A 1.5 kg motor, 76 mm across, hangs shaft up below a steel deck and drives a belt; this part holds it there and lets the belt be tensioned. Taking the motor's upper face and axis as datum, the face has a 25 mm boss 2 mm high and three M5 threads on a 25 mm radius, the first on the side away from the driven pulley; the belt leaves a 44 mm pulley 22 mm up, toward a 204 mm pulley 262 mm away; and the deck's underside is 59 mm up, with M8 studs 70 mm to either side. Away from the driven pulley the deck's edge is folded down, with its inner face 52 mm from the axis and an inside radius of 4 mm. Toward the pulley there is a round bearing housing, 261 mm across and centred 172 mm from the axis, between 45 and 56 mm up. The motor must move at least 8 mm each way along the belt's line and then hold against a pull of 100 N, in a dry machinery bay; one goes into each of 400 machines a year.

The belt has to leave between motor and deck, so the bracket must be open along the belt's line. A hat section is: a floor on the motor's face, two legs and two ears under the deck, folded from 3 mm S235.

The legs stand 94 mm apart inside. The belt spreads to about 36 mm from the axis by the time it leaves the 80 mm long bracket, so it clears them.

Each ear has a slot 30 × 9 mm along the belt's line. On an M8 stud that allows (30 − 8) / 2 = 11 mm each way, but the neighbours stop the bracket sooner. Away from the driven pulley its ears meet the bend at the deck's edge after 52 − 4 − 40 = 8 mm; toward the pulley its legs meet the bearing housing after about 10 mm. The 8 mm is thus just met, with nothing to spare on the tensioning side. The stud nuts then clamp the bracket.

The pull acts 37 mm below the deck, in the plane of the legs: 3,700 N mm / (2 × 3 × 80² / 6) = 0.6 MPa, so the legs hardly give. A 26 mm hole clears the boss, and three 5.5 mm holes take the motor's screws.

CAD program (CadQuery, mm):

```python
"""Motor bracket."""

from math import cos, radians, sin
import cadquery as cq

PLATE = 4
DECK_TOP = 254
DECK_UNDER = DECK_TOP - PLATE
MOTOR_Z = 191
MOTOR_HOLES = [(25 * sin(radians(a)), 25 * cos(radians(a))) for a in (0, 120, 240)]
BRACKET_T, BRACKET_L, BRACKET_HALF, BRACKET_STUD = 3, 80, 50, 70

high = DECK_UNDER - MOTOR_Z
end = BRACKET_STUD + 14

# Right half of the section: the under skin, then the upper skin
under = [(end, high - BRACKET_T), (BRACKET_HALF, high - BRACKET_T), (BRACKET_HALF, 0)]
upper = [(BRACKET_HALF - BRACKET_T, BRACKET_T), (BRACKET_HALF - BRACKET_T, high), (end, high)]
outline = under + [(-x, z) for x, z in under[::-1]] + [(-x, z) for x, z in upper[::-1]] + upper


def at_bend(edge):
    """Whether an edge lies at a bend, not at the end of a flange."""
    return abs(edge.Center().x) < BRACKET_HALF + 0.1


def inside(edge):
    """Whether an edge is on the inside of a bend."""
    return at_bend(edge) and 0.1 < edge.Center().z < high - 0.1


part = cq.Workplane("XZ").polyline(outline).close().extrude(BRACKET_L / 2, both=True)
part = part.edges("|Y").filter(inside).fillet(BRACKET_T)
part = part.edges("|Y and (<Z or >Z)").filter(at_bend).fillet(2 * BRACKET_T)

# Motor boss and screw holes
part = (
    part.copyWorkplane(cq.Workplane("XY"))
    .circle(26 / 2)
    .cutBlind(BRACKET_T)
    .copyWorkplane(cq.Workplane("XY"))
    .pushPoints(MOTOR_HOLES)
    .circle(5.5 / 2)
    .cutBlind(BRACKET_T)
)

# Stud slots in the flanges
part = (
    part.copyWorkplane(cq.Workplane("XY", origin=(0, 0, high)))
    .pushPoints([(-BRACKET_STUD, 0), (BRACKET_STUD, 0)])
    .slot2D(30, 9, 90)
    .cutBlind(-BRACKET_T)
)

result = part
```
